Housing for the operator's controls on a cutting machine. Datum: middle of the lower front edge; x across, z up, d backward.

- Front: a control panel, 487 x 412 mm, on M4 studs at x ±232, z 150 and 408. Its devices reach back through the front, up to 58 mm.
- Below: a post's head plate with M6 bolts at d 25, x -85 to 145 in steps of 57.5, and at d 95, x -85 and 145. Cables rise through a 44 mm grommet at x 30, d 85.
- On the floor: terminals 48 mm high, M4 screws at x -227 and -129, d 70.
- Back: a lid, hinged at the top by tapping screws 32 mm from the rear edge, at x ±156 and ±184. Its latch cam, 7 mm thick, hooks into the floor at x 200, d 108.5.

Dust is everywhere. 60 a year.

The case is a tray: a front with four walls folded back from one 2 mm DC01 sheet, and the corner seams welded shut against dust. It measures 505 x 430 x 130 mm, without the latch's cap under the floor. That leaves a 9 mm rim round the panel, and room for the 58 mm devices with wiring and lid behind them. The bends stop 4.5 mm short of each corner. Walls that ended there too would stand 3.5 mm apart, too far for a sound weld in 2 mm sheet. So above the bends each wall runs on by 2.3 mm at both ends, and the edges stand only 0.3 mm apart. Where the bends stop, a small hole is left at each front corner, which is filled with weld too.

The front keeps only a frame. A window of 445 x 374 mm lets the devices through and leaves 30 mm at the sides and 28 mm above and below. The panel covers the window, and its studs pass through the side strips.

The floor carries the console's weight. Seven 6.6 mm holes, five of them in a row near the folded front edge, tie it to the post's head plate. It also has the 44 mm cable hole, two 4.5 mm holes for the terminals and a slot of 42 x 7.3 mm, in which the latch cam hooks directly, so no separate keeper is needed. But the cam is only 19 mm wide, though it sweeps 27 mm as it swings in, so 23 mm of the slot's length would let dust in. A cap of 50 x 15 x 8 mm, welded on all round under the slot, keeps it out. Its pocket is 44 x 9 mm and 5 mm deep, as the cam's tip reaches 2 mm below the floor, and 2.5 mm while it swings. The cap is milled from flat bar, because walls this low can't be folded in 2 mm sheet.

The top wall has four 3.8 mm pilot holes for the hinges' tapping screws.

The part in CadQuery (millimetres):

```python
"""Console case. Its front lies on z = 0, with its top toward -y.

The origin is the middle of the front: the brief's z is 215 - y here, and its d is z.
"""

import cadquery as cq

SIDES = (-1, 1)
CLEAR = {3: 3.4, 4: 4.5, 5: 5.5, 6: 6.6, 8: 9, 10: 11, 12: 13.5, 16: 18}
SHEET = 2
SHEET_R = 2
SHEET_PILOT = 3.8
SEAM = 0.2  # left between the walls at a corner, in x and in y, for the weld
CONSOLE_W = 505
CONSOLE_H = 430
CONSOLE_D = 130
CONSOLE_MAST = (30, 85)
HEAD_MID = (30, 73)
HEAD_HOLE = 44
HEAD_BOLTS = [(HEAD_MID[0] + k * 57.5, y) for y, row in ((25, range(-2, 3)), (95, (-2, 2))) for k in row]
PANEL_STUDS = [(x, z) for x in (-232, 232) for z in (150, 408)]
CONSOLE_HINGE_X = 170
CONSOLE_LATCH_AT = (200, 33)
LATCH_SLOT = (42, 7.3, 1)
LATCH_CAP, LATCH_POCKET = (50, 15, 8), (44, 9, 5)  # flat bar, milled out for the cam's tip
CONSOLE_STRIP_AT = (-178, 70)
HINGE_SCREW = (32, 14)
LATCH_GRIP = 18
LATCH_CAM = (35, 19, 7)
CONSOLE_KEEPER = (CONSOLE_LATCH_AT[0], CONSOLE_D - LATCH_GRIP - LATCH_CAM[2] / 2)
CONSOLE_ROW = (84, 68, 48, 16)


def block(x0, x1, y0, y1, z0, z1):
    size = (abs(x1 - x0), abs(y1 - y0), abs(z1 - z0))
    return cq.Workplane("XY").box(*size).translate(((x0 + x1) / 2, (y0 + y1) / 2, (z0 + z1) / 2))


def folded(across, along, high, t, radius):
    """A sheet on z = 0 with its two edges along y folded up."""
    outer = (
        cq.Workplane("XY")
        .box(across, along, high, centered=(True, True, False))
        .edges("|Y and <Z")
        .fillet(radius + t)
    )
    inner = (
        cq.Workplane("XY", origin=(0, 0, t))
        .box(across - 2 * t, along, high, centered=(True, True, False))
        .edges("|Y and <Z")
        .fillet(radius)
    )
    return outer.cut(inner)


def tray(x, y, high, t=SHEET, radius=SHEET_R):
    """A sheet on z = 0 with its four edges folded up, and reliefs at the corners."""
    relief = 2 * (radius + t + 0.5)
    ends = folded(y, x - relief, high, t, radius).rotate((0, 0, 0), (0, 0, 1), 90)
    return folded(x, y - relief, high, t, radius).union(ends)


def hinge_screws(hinge):
    """Their places along an edge, from its middle."""
    return [a * hinge + b * HINGE_SCREW[1] for a in SIDES for b in SIDES]


def lug(size):
    """From a unit's middle to its fixing holes."""
    return size[0] / 2 + 7


mid = CONSOLE_H / 2
case = tray(CONSOLE_W, CONSOLE_H, CONSOLE_D)  # the four corner seams are welded shut, but drawn open
side, above = CONSOLE_W / 2, SHEET + SHEET_R + 0.5
for s in SIDES:  # above the bends, the walls run on until they nearly meet
    case = case.union(block(SHEET + SEAM - side, side - SHEET - SEAM, s * (mid - SHEET), s * mid, above, CONSOLE_D))
    case = case.union(block(s * (side - SHEET), s * side, SHEET + SEAM - mid, mid - SHEET - SEAM, above, CONSOLE_D))

# the front
case = case.cut(
    cq.Workplane("XY").rect(CONSOLE_W - 60, CONSOLE_H - 56).extrude(SHEET).edges("|Z").fillet(6)
)
case = case.cut(
    cq.Workplane("XY")
    .pushPoints([(x, mid - z) for x, z in PANEL_STUDS])
    .circle(CLEAR[4] / 2)
    .extrude(SHEET)
)

# the bottom wall
strip_holes = [(CONSOLE_STRIP_AT[0] + s * lug(CONSOLE_ROW), CONSOLE_STRIP_AT[1]) for s in SIDES]
for d, points in ((CLEAR[6], HEAD_BOLTS), (CLEAR[4], strip_holes), (HEAD_HOLE, [CONSOLE_MAST])):
    case = case.cut(
        cq.Workplane("XZ", origin=(0, mid, 0)).pushPoints(points).circle(d / 2).extrude(SHEET)
    )

# the top wall
case = case.cut(
    cq.Workplane("XZ", origin=(0, -mid, 0))
    .pushPoints([(x, CONSOLE_D - HINGE_SCREW[0]) for x in hinge_screws(CONSOLE_HINGE_X)])
    .circle(SHEET_PILOT / 2)
    .extrude(-SHEET)
)

# the latch's keeper
under = cq.Workplane("XZ", origin=(CONSOLE_KEEPER[0], mid, CONSOLE_KEEPER[1]))
slot = under.rect(*LATCH_SLOT[:2]).extrude(SHEET).edges("|Y").fillet(LATCH_SLOT[2])
cap = under.rect(*LATCH_CAP[:2]).extrude(-LATCH_CAP[2]).edges("|Y").fillet(1)
pocket = under.rect(*LATCH_POCKET[:2]).extrude(-LATCH_POCKET[2]).edges("|Y").fillet(4)
case = case.cut(slot)
case = case.union(cap)  # welded on all round, against dust
case = case.cut(pocket)

result = case
```
